A technician swings this handle upward to prise a plug-in card from its cage. Sizes are in mm from the pivot axis and, sideways, from the pivot's flange.

- Journal 4.8 diameter, 4.1 long; a spring washer takes 0.4 of that.
- Panel front 8.6 forward. Its window spans 2.0 to 15.8 up, −1.1 to 4.3 sideways.
- Rail face 6.1 forward, starting 11.55 up.
- Push the rail back at least 4.8 against 90 N; aim for 50 N by hand.
- Stay shut when pushed to seat the card.
- Clear a loosened screw: axis 16.8 up, 8.1 sideways; head 5 diameter, 10.6 proud of the panel, its last 1.2 domed. Its sleeve is 7 wide, 5 high and 5 proud.
- Stay within 25 of the panel front and right of −4.4 sideways.
- Hold a name plate 18.5 x 13.6 x 1.5, long edges bevelled 45° above a 0.3 land.
- 300 a year, plus 300 of the opposite hand.

Eye, heel, grip and plate seat make one moulding in PA6-GF30. Every feature runs along the pivot axis, so a straight-pull tool parted at the arm's left face forms it, with 0.5° draft and the opposite hand beside it.

- **Eye:** 3.7 mm thick, bore 5 mm, free on the journal.
- **Heel:** bears 12.7 mm up, 1.15 mm past the rail's edge. Between 8° and 31° it moves the rail 5.5 mm.
- **Grip:** reaches 29 mm. At first contact the hand gives 90 × 12.7 / 28 = 41 N at the rim but 56 N at mid-grip, so the 50 N aim is met only near the rim, early in the swing.
- **Stops:** a land meets the panel at 31°. Folded, the arm rests on the window's edge at −3°, past centre, so a push on the middle of the grip holds it shut.
- **Scoop:** clears the loosened screw.
- **Core:** a slot from the left hollows the thick grip.
- **Lips:** a dovetail across the front takes the plate from the side, 0.25 mm loose; a film of adhesive keeps it from sliding out.

The part in CadQuery (millimetres):

```python
"""Upper handle. Stands at 0 degrees, square to the panel, with the pivot on the x axis and forward toward -y.

x = 0 is the panel's left edge; the brief's sideways zero, at the pivot's flange, is x = 4.4.
The mould parts at the arm's left face."""

import math
import cadquery as cq

PANEL_H = 261.85
PANEL_T = 2.5
WINDOW_H = 13.8
WINDOW_END = 4
BOARD_H = 233.35
BOARD_T = 1.6
BOARD_X, BOARD_Y, BOARD_Z = 2.3, 2.5, (PANEL_H - BOARD_H) / 2
PARTS_X = BOARD_X + BOARD_T
HOLE_FRONT, HOLE_EDGE = 3.6, 5.55
PIVOT_Y = BOARD_Y + HOLE_FRONT
UPPER_Z = BOARD_Z + BOARD_H - HOLE_EDGE
SHUT = -3  # a stop past centre: pushing the card home by its grips holds them shut
TOUCH, SWING = 8, 31  # the heel meets the rail, and has drawn the card out by 5.5
GRIP_X, GRIP_W, GRIP_H, GRIP_REACH = 0.6, 18.5, 15.6, 29
BACK_Y, BACK_Z, FLARE_R, RIM, RIM_R = -12, 0.3, 80, 2, 0.3  # the grip from the side
SCOOP_Y, SCOOP_Z, SCOOP_R = -26.1, 13.5, 2  # room for the sleeve and the undone captive screw
FLANGE_T = 0.5
ARM_X, ARM_T = PARTS_X + FLANGE_T, 3.7
EYE_D, EYE_BORE = 8.5, 5
HEEL_Z, HEEL_R, ROOT_Z, RELIEF = 12.7, 1.5, 9.5, 0.3  # bears on the rail of an IEC 60297-3-101 cage, opening 245.35
SILL_Z = PANEL_H - WINDOW_END - WINDOW_H - UPPER_Z
WALL, DRAFT, CORE_L, CORE_H, STOP_LAND = 2, 0.5, 12.5, 2.8, 2.5
LABEL_H, LABEL_T, LABEL_LAND, LABEL_SEAT, LIP_GAP = 13.6, 1.5, 0.3, 1.2, 12.8
LABEL_PLAY = 0.25  # under the lips
SEAT_Y, RIM_Y, FACE_Y = LABEL_SEAT - GRIP_REACH, RIM - GRIP_REACH, -PIVOT_Y - PANEL_T


def seat_section(height=LABEL_H + LABEL_PLAY):
    """Corners of the dovetail seat, open between its lips toward -y, height along z."""
    lip_y = -LABEL_LAND - (height - LIP_GAP) / 2
    half = [(0, height / 2), (-LABEL_LAND, height / 2), (lip_y, LIP_GAP / 2), (-2 * LABEL_T, LIP_GAP / 2)]
    return [(SEAT_Y + y, z) for y, z in half + [(y, -z) for y, z in reversed(half)]]


def swung(angle, y, z):
    """The point of a handle that lies at y, z from the pivot when it is opened by angle."""
    c, s = math.cos(math.radians(angle)), math.sin(math.radians(angle))
    return y * c - z * s, y * s + z * c


def rounded(outline, radius, corners):
    """The outline on the parting plane with the given corners rounded."""
    points = [parting.toWorldCoords(corner) for corner in corners]
    vertices = [min(outline.Vertices(), key=lambda v: (v.Center() - p).Length) for p in points]
    return outline.fillet2D(radius, vertices)


def drafted(outline, length, draft=DRAFT):
    """Extrudes an outline along x with sharp corners, narrowing by the draft angle."""
    inset = abs(length) * math.tan(math.radians(draft))
    end = outline.offset2D(-inset, "intersection")[0].translate(cq.Vector(length, 0, 0))
    return cq.Workplane(obj=cq.Solid.makeLoft([outline, end], True))


def grip_core():
    """Hollows the grip from its left side."""
    slot = (
        cq.Workplane("YZ", origin=(GRIP_X, 0, 0))
        .center(*swung(SWING, FACE_Y - STOP_LAND - CORE_L / 2, SCOOP_Z - WALL - CORE_H / 2))
        .slot2D(CORE_L, CORE_H, SWING)
    )
    return drafted(slot.val(), GRIP_W - WALL)


top, back = GRIP_H / 2, (BACK_Y, BACK_Z)
land = [swung(SWING, FACE_Y, z) for z in (SCOOP_Z - STOP_LAND, SCOOP_Z)]  # lies on the panel at full swing
sill = swung(SHUT, FACE_Y - WALL / 2, SILL_Z)  # lies on the window's edge when shut
scoop = swung(SWING, FACE_Y + (SCOOP_Y - land[1][0]) / math.cos(math.radians(SWING)), SCOOP_Z)
parting = cq.Plane.named("YZ", (ARM_X, 0, 0))

# grip, flared for finger and thumb
grip = (
    cq.Workplane(parting)
    .moveTo(RIM_Y, -top)
    .radiusArc(back, FLARE_R)
    .lineTo(*land[0])
    .lineTo(*land[1])
    .lineTo(*scoop)
    .lineTo(SCOOP_Y, top)
    .lineTo(-GRIP_REACH, top)
    .lineTo(-GRIP_REACH, -top)
    .close()
    .val()
)
grip = rounded(grip, RIM_R, [(SCOOP_Y, top), (-GRIP_REACH, top), (-GRIP_REACH, -top), (RIM_Y, -top)])
grip = rounded(grip, SCOOP_R, [scoop])
handle = drafted(grip, GRIP_X + GRIP_W - ARM_X).union(drafted(grip, GRIP_X - ARM_X))

# arm with heel and eye
heel_y, heel_z = swung(TOUCH, -PIVOT_Y - HEEL_R, HEEL_Z)
heel = [
    (heel_y + HEEL_R * math.cos(math.radians(a)), heel_z + HEEL_R * math.sin(math.radians(a)))
    for a in (TOUCH, TOUCH + 125 / 2, TOUCH + 125)
]
shoulder, root = swung(55, EYE_D / 2, 0), swung(TOUCH, -PIVOT_Y - RELIEF, ROOT_Z)
slope = math.degrees(math.atan2(root[1] - shoulder[1], root[0] - shoulder[0]))
neck = swung(2 * slope - 180 - 55, EYE_D / 2, 0)  # where the line from shoulder to root leaves the eye
throat = swung(SHUT, -math.sqrt((EYE_D / 2) ** 2 - SILL_Z**2), SILL_Z)  # where the sill meets the eye
arm = (
    cq.Workplane(parting)
    .moveTo(*heel[0])
    .threePointArc(heel[1], heel[2])
    .lineTo(*land[1])
    .lineTo(*back)
    .lineTo(*sill)
    .lineTo(*throat)
    .threePointArc((0, -EYE_D / 2), neck)
    .lineTo(*root)
    .close()
    .val()
)
arm = rounded(arm, WALL / 2, [root, sill, throat])
handle = handle.union(drafted(arm, ARM_T))
handle = handle.cut(cq.Workplane(parting).circle(EYE_BORE / 2).extrude(ARM_T))

# dovetail seat of the label plate
seat = cq.Wire.makePolygon([parting.toWorldCoords(p) for p in seat_section()], close=True)
for way in (1, -1):
    handle = handle.cut(drafted(seat, way * GRIP_W, -DRAFT))
handle = handle.cut(grip_core())

result = handle
```
